Four pivots in each gripper need a bearing pin, 12,000 a year in all.

Start from the top face of a plastic eye, 4 mm thick with a 3.6 mm hole. On it swings a plastic link, 3 mm thick with a 4.7 mm hole, which must stay free and must not lift off. An M2 screw, with a head 4 mm across, comes from above, and a nut 4 mm across flats goes below the eye.

The link pulls sideways with up to 136 N, acting 1.6 mm above the eye. The screw must not carry that pull, and tightening it must not crush the plastic or pinch the link. The pivot runs dry.

A stepped sleeve round the screw meets all of this. It is turned from C360 brass bar in one chucking; brass cuts fast and runs dry against plastic.

The link turns on a barrel 4.5 mm in diameter and 3.2 mm long, which gives it 0.2 mm of play both ways. A flange, 5.5 x 0.5 mm, keeps it on and seats the screw's head.

Below, a spigot of 3.55 mm stands in the eye and takes the side pull. It is 3.95 mm long, so the nut squeezes the 4 mm eye by only 0.05 mm before it meets brass. The barrel's shoulder rests on the eye's top.

The bore is 2.2 mm, which leaves a spigot wall of 0.67 mm. At the shoulder the pull bends it with 136 × 1.6 = 218 N mm, or 58 MPa, which brass bears easily. The spigot's end is chamfered to find its hole.

The model, in CadQuery:

```python
"""Pivot bush. The link turns on it; its spigot stands in the plastic eye, and takes the link's pull off the screw."""

import cadquery as cq

M2_HOLE = 2.2
LEAD_IN = 0.3
LINK_HOLE = 4.7
BUSH_D, BUSH_L, BUSH_FLANGE, BUSH_FLANGE_T = LINK_HOLE - 0.2, 3.2, 5.5, 0.5
PIVOT_T, PIVOT_HOLE = 4, 3.6  # the plastic eye: its thickness and its hole
SPIGOT_D, SPIGOT_L = PIVOT_HOLE - 0.05, PIVOT_T - 0.05  # the bush reaches through to its nut

bore, top = M2_HOLE / 2, BUSH_L + BUSH_FLANGE_T
result = (
    cq.Workplane("XZ")
    .polyline([
        (bore, -SPIGOT_L),
        (SPIGOT_D / 2 - LEAD_IN / 2, -SPIGOT_L),
        (SPIGOT_D / 2, LEAD_IN - SPIGOT_L),
        (SPIGOT_D / 2, 0),
        (BUSH_D / 2, 0),
        (BUSH_D / 2, BUSH_L),
        (BUSH_FLANGE / 2, BUSH_L),
        (BUSH_FLANGE / 2, top),
        (bore, top),
    ])
    .close()
    .revolve(360, (0, 0, 0), (0, 1, 0))
)
```
